- Job: the corner piece under a floor cabinet that joins one levelling foot and one castor to the frame.
- Datum: the frame's outer corner at its underside, x and y running inward.
- Above it: a 40 mm square post, 2 mm wall, at the corner. From it two 40 mm wide rails run along x and y, flush underneath.
- Foot: M12 stem on the post's axis (20, 20), rising 20 mm into the post.
- Castor: top plate 62 mm square, four 6.6 mm holes at 48 x 48; 68 mm high; its wheel touches the floor 15 mm off the swivel and swings 40 mm about it.
- The frame's underside is 80 mm above the floor. With the feet down, the castor must hang clear.
- Load: the full cabinet weighs 130 kg and may rock on two corners, so 650 N on foot or castor.
- Workshop floor, resin drips.
- 800 a year.

Two things have to be threaded within one small corner, so I use a flat S235 plate, 104 x 104 x 8, laser-cut, tapped and welded under the post.

The M12 hole sits at (20, 20), which lets the foot's stem rise inside the tube. The castor's centre is at (68, 68). Its nearest M6 holes then lie at 44, and their edges at 41, just inside the rails that end at 40. Their threads can therefore run right through the plate without meeting a tube.

Rolling is the worst load: 650 N acts up to 55 mm diagonally from the post's inner corner, 36 N m. The plate is 113 mm wide there, so the stress is 6 × 36,000 / (113 × 8²) = 30 MPa. Thickness is limited from below: 80 - 8 - 68 leaves the castor 4 mm off the floor.

The hole pattern is symmetrical about the diagonal, so one piece turns to fit all four corners. Its corners are rounded and it is tumbled, because hands reach under here.

The part in CadQuery (millimetres):

```python
"""Cabinet pad. x and y run inward from the frame's outer corner; z = 0 is halfway through the plate, so the frame's underside lies at z = 4."""

import cadquery as cq

CAB_PAD, CAB_CASTOR, CAB_CASTOR_HOLES = (104, 104, 8), (68, 68), 48
CAB_FOOT_IN = 20

size = CAB_PAD
foot = CAB_FOOT_IN
castor = CAB_CASTOR
holes = CAB_CASTOR_HOLES

pad = (
    cq.Workplane("XY")
    .box(*size, centered=(False, False, True))
    .edges("|Z and (<X or <Y)")
    .fillet(2)
    .edges("|Z and >(1,1,0)")
    .fillet(4)
)

pad = (
    pad.faces(">Z")
    .workplane(origin=(0, 0, 0))
    .pushPoints([(foot, foot)])
    .hole(12)
)

pad = (
    pad.faces(">Z")
    .workplane(origin=(castor[0], castor[1], 0))
    .rarray(holes, holes, 2, 2)
    .hole(6)
)

result = pad
```
